- Upright back of a small lift, which brings trays to a placement machine. 300 a year.
- Datum: rail seat x 0, lift screw's axis y 0, floor z 0.
- Two rails: 15 wide, 500 long, at y ±70; M4 at z 343.5, 583.5 and 823.5.
- Screw supports: axis 25 in front of the seat; M6 at y ±23, z 382.5 and 875.
- Motor: 60 square on the same axis, z 163 to 313, so it reaches 5 behind the seat. Its mount, z 313 to 323, reaches 7 behind it over y ±30.5, and has M5 at y ±41, z 318.
- Below: chassis floor at z 114.8, M6 from underneath at y ±100.
- Behind: cabinet wall 24.7 from the seat; M6 at y ±100, z 865.
- Worst load: the lift jams under the tray's middle, 201 in front, with 2,100 N of thrust.

One flat plate carries rails, screw and motor, so they line up with each other before the lift goes into its cabinet. It is laser cut from 15 mild steel, 240 wide and 770 high, and milled on both faces to 12.7, because rolled plate can bow and twist by more than two rails side by side allow. Its threads are cut in one jig. Paint is enough indoors, but the seats of rails, screw supports and motor mount are masked and only oiled: an uneven coat would tilt them, and let their screws work loose.

The jam sets the thickness. As an upper bound, 2,100 x 0.201 = 422 N m bends the plate at its weakest section, beside the motor's opening and the two M5 threads, where 162 of the width are left. That is 422,000/(162 x 12.7²/6) = 97 MPa. At half the thickness it would be 388 MPa, above the yield of S235. The thickness also gives M6 threads full depth, and room for two M6 in the lower edge.

The opening, 68 by 200, lets motor and mount sink behind the seat. So the screw can stay only 25 in front of the seat. Behind the plate, 12 remain to the wall for spacers.

The part in CadQuery (millimetres):

```python
"""Lift plate."""

import cadquery as cq

T5 = 4.76
T12 = 12.7
CHASSIS_Z = (110, 175)
WELL_Z = 880
LIFT_MOTOR_Z = 313
SERVO = (60, 150, 50, 14, 49.5)
OVERTRAVEL = 5

bottom = CHASSIS_Z[0] + T5
top = WELL_Z + OVERTRAVEL
window_bottom = LIFT_MOTOR_Z - SERVO[1] - 30
window_top = LIFT_MOTOR_Z + 20

window = (
    cq.Workplane("XY", origin=(0, 0, window_bottom))
    .box(T12, SERVO[0] + 8, window_top - window_bottom, centered=(False, True, False))
    .edges("|X")
    .fillet(3)
)

plate = (
    cq.Workplane("XY", origin=(0, 0, bottom))
    .box(T12, 240, top - bottom, centered=(False, True, False))
    .cut(window)
)

result = plate
```
